Each axle of a pipe crawler needs one cross-member that carries both wheels. Datum: the middle of its underside; x right, y forward, z up, in mm.

It sits on two rails, 10 thick, at x = ±48, in notches 25.8 wide, each with M5 threads at y = ±6.5. A wheel fork bolts under each end. The fork's face, 80 × 25, rises outward at 45° from x = 64.3, z = 1.4. Measured up that face are M5 threads at 15 and 65 (y = ±6.5) and 4 mm dowels at 28 and 52 (y = 0). A cable strap on the right end needs an M4 thread at 33, y = 6.5.

Worst load per wheel: 83 N square to the fork's face, through the wheel centre at x = 140, z = −22, plus 57 N lengthwise at x = 177, z = −59. The wheels must run parallel. The crawler carries 230 V mains, so the beam must be bonded to the earthed rails through its screws, to 0.1 ohm. Dry, dusty pipe; 40 a year.

The two fork faces and the rail seats lie on one line with two 45° corners, so a single bent strip does the job without joints. I take 5052-H32, which bends well, laser-cut 25 mm wide to match the fork and leave 0.4 mm each side in the notch.

At 8 mm thick, the section through the rail screws has 149 mm³ left. The wheel load gives 83 × 46.7 / 149 = 26 MPa. The lengthwise push adds 57 × 129 / 518 = 14 MPa and twists the strip with about 8 MPa of shear. Together that is about 43 MPa, far below a yield of about 190, which leaves room for knocks.

The inner bend radius is 12 mm, and the bend starts 1.7 mm outside the rail, so the strip lies flat on its seat.

All holes are drilled in a jig after bending, and the second dowel's slot is milled in the same jig; otherwise the bend's spread would go into the wheels' toe. One dowel hole, 4.03 mm, places the fork. The other dowel clocks it, in a slot 4.03 mm wide and 4.2 mm long, with its length up the face. A round 4.2 mm hole would not hold the wheels parallel: 0.1 mm of play to each side, 24 mm from the first dowel, would let each wheel toe by a quarter of a degree either way. With the slot, each dowel has 0.015 mm to each side, and 0.03 / 24 leaves 0.07 degrees. The strap's thread is repeated on the left end at y = −6.5, so the beam fits either way round. The strip is anodised black. That coat insulates, so a spot 10 mm across is left bare round each rail screw's hole on the top face, and these four screws go in dry to carry the earth.

The part in CadQuery (millimetres):

```python
"""Wing beam, drawn at its height in the crawler: the brief's datum, the middle of the underside, is at (0, 0, 71) here."""

import math
import cadquery as cq

LEAN = 45  # wheel planes, from upright
TRACK = 280  # between wheel centres
TYRE_D, TYRE_W = 106, 45
CROWN_R, SHOULDER_R = 80, 8
BEARING_W = 8
BEARING_IN = 18.5
SPACER_L = 4.5
SPACER_IN = -BEARING_IN - BEARING_W - SPACER_L
FORK_W = 80
FORK_DEPTH = 25
FORK_TOP = 70
LEG_T = 6
FORK_MID = SPACER_IN - LEG_T + FORK_W / 2
SCREW_ROW = 6.5  # from the middle of a beam to each row of screws
FORK_SCREWS = [(y, FORK_MID + z) for z in (-25, 25) for y in (-SCREW_ROW, SCREW_ROW)]
FORK_DOWELS = [(0, FORK_MID + z) for z in (-12, 12)]
DOWEL_SLIP, DOWEL_FREE, DOWEL_CORNER = 4.03, 4.2, 1.5  # in the wing: a round hole places the fork, and a slot as wide, but longer, clocks it; a 3 mm cutter leaves its corners
BEAM_T, BEAM_Z, BEAM_BEND = 8, 71, 12
RAIL_X = 48
RAIL_Z1 = BEAM_Z + BEAM_T
WING_EYE = (-SCREW_ROW, -4)
CLEAR = {2.5: 2.7, 3: 3.4, 4: 4.5, 5: 5.5}
SIN, COS = math.sin(math.radians(LEAN)), math.cos(math.radians(LEAN))
SHOULDER_Z = TYRE_W / 2 - SHOULDER_R
SHOULDER_X = TYRE_D / 2 - CROWN_R + math.sqrt((CROWN_R - SHOULDER_R) ** 2 - SHOULDER_Z**2)
AXLE_Z = SHOULDER_X * COS + SHOULDER_Z * SIN + SHOULDER_R  # the tyres' shoulders stand on z = 0
FORK_OUT = FORK_MID + FORK_W / 2
KNEE_X = TRACK / 2 + ((BEAM_Z - AXLE_Z) * COS - FORK_TOP) / SIN
WING_X, WING_Z = TRACK / 2 + FORK_OUT * COS - FORK_TOP * SIN, AXLE_Z + FORK_OUT * SIN + FORK_TOP * COS
BEAM_LINE = [(-WING_X, WING_Z), (-KNEE_X, BEAM_Z), (KNEE_X, BEAM_Z), (WING_X, WING_Z)]
BEAM_SCREWS = [(x, y) for x in (-RAIL_X, RAIL_X) for y in (-SCREW_ROW, SCREW_ROW)]


def on_wing(side):
    """The upper face of one wing, with the wheel frame's y and z as its axes; side is -1 at left."""
    out = FORK_TOP + BEAM_T
    origin = (side * (TRACK / 2 - out * SIN), 0, AXLE_Z + out * COS)
    return cq.Workplane(cq.Plane(origin=origin, xDir=(0, -side, 0), normal=(-side * SIN, 0, COS)))


# the bent strip, with its upper side back from right to left
top_knee = KNEE_X - BEAM_T * math.tan(math.radians(LEAN / 2))
top_x, top_z = WING_X - BEAM_T * SIN, WING_Z + BEAM_T * COS
top_line = [(top_x, top_z), (top_knee, RAIL_Z1), (-top_knee, RAIL_Z1), (-top_x, top_z)]
beam = cq.Workplane("XZ").polyline(BEAM_LINE + top_line).close().extrude(FORK_DEPTH / 2, both=True)
beam = beam.edges("|Y").filter(lambda e: abs(e.Center().z - RAIL_Z1) < 0.01).fillet(BEAM_BEND)
beam = beam.edges("|Y").edges("<Z").fillet(BEAM_BEND + BEAM_T)

beam = (
    beam.copyWorkplane(cq.Workplane("XY", origin=(0, 0, RAIL_Z1)))
    .pushPoints(BEAM_SCREWS)
    .hole(CLEAR[5], BEAM_T + 1)
)

slot = cq.Sketch().rect(DOWEL_SLIP, DOWEL_FREE).vertices().fillet(DOWEL_CORNER).reset()  # its length lies up the face
for side in (-1, 1):
    beam = beam.copyWorkplane(on_wing(side))
    for holes, d in ((FORK_SCREWS, CLEAR[5]), (FORK_DOWELS[:1], DOWEL_SLIP), ([WING_EYE], 4)):
        beam = beam.pushPoints(holes).hole(d, BEAM_T + 1)
    beam = beam.center(*FORK_DOWELS[1]).placeSketch(slot).cutBlind(-(BEAM_T + 1))

result = beam
```
